The balancing cylinder of a robot swings on a bearing at each end, and each bearing sits on a pin 40 mm across. Something must keep the bearing on its pin and let two screws draw the pin into the casting.

- The pin's end has a flat 38 mm across and stands 0.1 mm proud of the bearing's inner ring.
- Two M10 screws of class 12.9 pass through the pin, 9.5 mm to each side of its axis. Their heads are 16 mm across.
- The inner ring is 50 mm across at one end of the cylinder and 54 mm at the other; one part should suit both.
- The outer ring swings, and begins at 58 mm.
- A DIN 472 circlip, 2.5 mm thick, holds each outer ring in its eye. It swings too, level with whatever lies on the pin's end. At the smaller bearing it sits in a groove 71 mm across, and its lugs, up to 7.8 mm deep, reach in to 55.4 mm.
- Sideways force from the cylinder: under 500 N.
- Splash water, 0 to 55 °C. 3,000 a year.

A flat disc does both jobs. It is laser-cut from 6 mm S355, tumbled to take off the burr, and blackened.

- Diameter 52 mm: the circlip's lugs at the smaller bearing set it. A disc of 56 mm would cover the larger inner ring whole, but could foul the lugs by up to 0.3 mm on the radius. At 52 mm it clears them by 1.7 mm, stays 3 mm inside the swinging outer ring, and still covers all 5 mm of the smaller inner ring's width and 6 mm of the larger one's 7 mm, so that one disc serves both bearings.
- Two 11 mm holes, 19 mm apart, leave 8 mm of metal between them.
- The screw heads reach 17.5 mm from the axis, and the pin's flat reaches 19 mm. The preload therefore goes straight through the disc into the pin and doesn't bend it.
- Only the rim outside the pin's flat carries the bearing, 7 mm wide and 6 mm thick, which is ample for 500 N. The 0.1 mm step keeps the preload off the ring.

The model, in OpenSCAD:

```openscad
// Keeper.

$fn = 96;

PIN_SCREWS = [[0, -9.5], [0, 9.5]];
KEEPER = [52, 6];  // it clears the lugs of the smaller bearing's circlip
CLEARANCE = 11;  // M10
eps = 1;

module pin_holes(top, length) {
    for (p = PIN_SCREWS)
        translate([p[0], p[1], top - length - eps])
            cylinder(d = CLEARANCE, h = length + 2 * eps);
}

difference() {
    cylinder(d = KEEPER[0], h = KEEPER[1]);
    pin_holes(KEEPER[1], KEEPER[1]);
}
```
